Keeps spilled soup out of a serving robot's base where an upright passes through its top. Datum: the base's flat top; distances outward from the robot's middle plane, in mm.

- Gap in the top: 78 long, for a steel tube 50 deep whose inner face is 174 out. Cables pass 33 either side of its middle.
- Kerb round the service opening: 6 high, from 160 to 162.5 out, missing for 98 at the upright.
- Lid over the kerb: its rim hangs 2.5 above the top, from 164.5 to 167 out.
- Upright's plastic cover: 93 deep, outside face 168 out, wall 2.5, leaning back 8°. Its lower edge presses on this part.
- Liquid must run off outside the kerb.
- Hot grease and detergent. 4,000 a year, one shape for both sides.

Grease rules out natural rubber, so the seal is NBR, compression moulded in one piece.

It works as a gutter. A 2 mm sole, 98 mm long, bridges the gap and fills the break in the kerb; it also stays 0.5 mm under the lid's rim. On the inner side it carries the kerb across at the same 6 mm height and 2.5 mm thickness. On the other side a back rises 5 mm inside the plastic cover, its flanks sloped 8° inwards so that the leaning cover fits over them. What runs down the cover lands between the two and leaves at the open ends, outside the kerb.

The cover's edge squeezes the sole slightly where the base's top lies under it. Over the 78 mm gap nothing does, and the sole gives way, so a bead of sealant between seal and cover closes that joint and holds the two together.

The ends need sealant too. The seal's kerb is just as long as the break, 98 mm, and moulded rubber can come out half a millimetre short; the sole's ends only lie on the base's top, and over their outer 7 mm, where the base's edge rounds off, they stand up to 1.9 mm clear of it. Soup leaves the gutter right there and would creep in. So once the seal is in place, and before the lid goes on, a bead of sealant closes both kerb joints over their full 6 mm and runs on along the foot of the sole's ends, out to their tips. It is wiped flush with the kerb and stays no higher than the 2 mm sole, clear of the lid's rim and of the soup's way out. To take the cover off later, this bead is cut, and then laid anew. All sealant is laid at assembly, so the model shows none.
 The back is a horseshoe about 2 mm thick, and the sole is open within it for tube and cables. The shape is symmetrical from front to rear, so the same seal, turned round, fits the other upright.

The model, in CadQuery:

```python
"""Leg seal. A gutter round the leg's foot: the kerb on one side, a back inside the leg's plastic cover on the other. It drains at its ends, outside the kerb.

The base's flat top lies at z = 208; x runs outward from the robot's middle plane, and y = 0 is the middle of the seal's length."""

import cadquery as cq

TOP_Z = 208
LID_W = 334
LID_T = 2.5
KERB_H, KERB_T, VENT = 6, 2.5, 2  # the lid laps over a kerb: spills run off outside it, and warm air leaves by the gap between the two
KERB_INSET = LID_T + VENT
GUTTER_T = 2
GUTTER_L = 98
GUTTER_BACK = 5
LEAN = 8
LEG_X = 212
JOG = 17
LEG_T = 27
LIP = 7
NECK_X = LEG_X - JOG
DARK_WALL, DARK_D, DARK_R = 2.5, 93, 18

inner, face, end, floor = LID_W / 2 - KERB_INSET - KERB_T, NECK_X - LEG_T + DARK_WALL, NECK_X - LIP - 1, TOP_Z + GUTTER_T
half, r = DARK_D / 2 - DARK_WALL, DARK_R - DARK_WALL


def back(inset=0):
    """The back's outline, set in by inset; it runs on past the seal's end."""
    x0, x1, y = face + inset, end + 20, half - inset
    return (
        cq.Sketch()
        .polygon([(x0, -y), (x1, -y), (x1, y), (x0, y), (x0, -y)])
        .vertices("<X")
        .fillet(r - inset)
    )


# Sealant is laid at assembly and not drawn: between seal and cover, in both kerb joints and along the foot of the sole's ends
base = cq.Workplane(origin=(inner, 0, TOP_Z)).box(end - inner, GUTTER_L, GUTTER_T, centered=(False, True, False))
kerb = cq.Workplane(origin=(inner, 0, floor)).box(KERB_T, GUTTER_L, KERB_H - GUTTER_T, centered=(False, True, False))
wall = cq.Workplane(origin=(0, 0, floor)).placeSketch(back()).extrude(GUTTER_BACK, taper=LEAN)
opening = (
    cq.Workplane(origin=(0, 0, TOP_Z - 1))
    .placeSketch(back(GUTTER_T + 0.3))
    .extrude(GUTTER_T + GUTTER_BACK + 2)
)
beyond = cq.Workplane("YZ", origin=(end, 0, floor)).rect(GUTTER_L + 2, 20).extrude(30)

result = base.union(kerb).union(wall).cut(opening).cut(beyond)
```
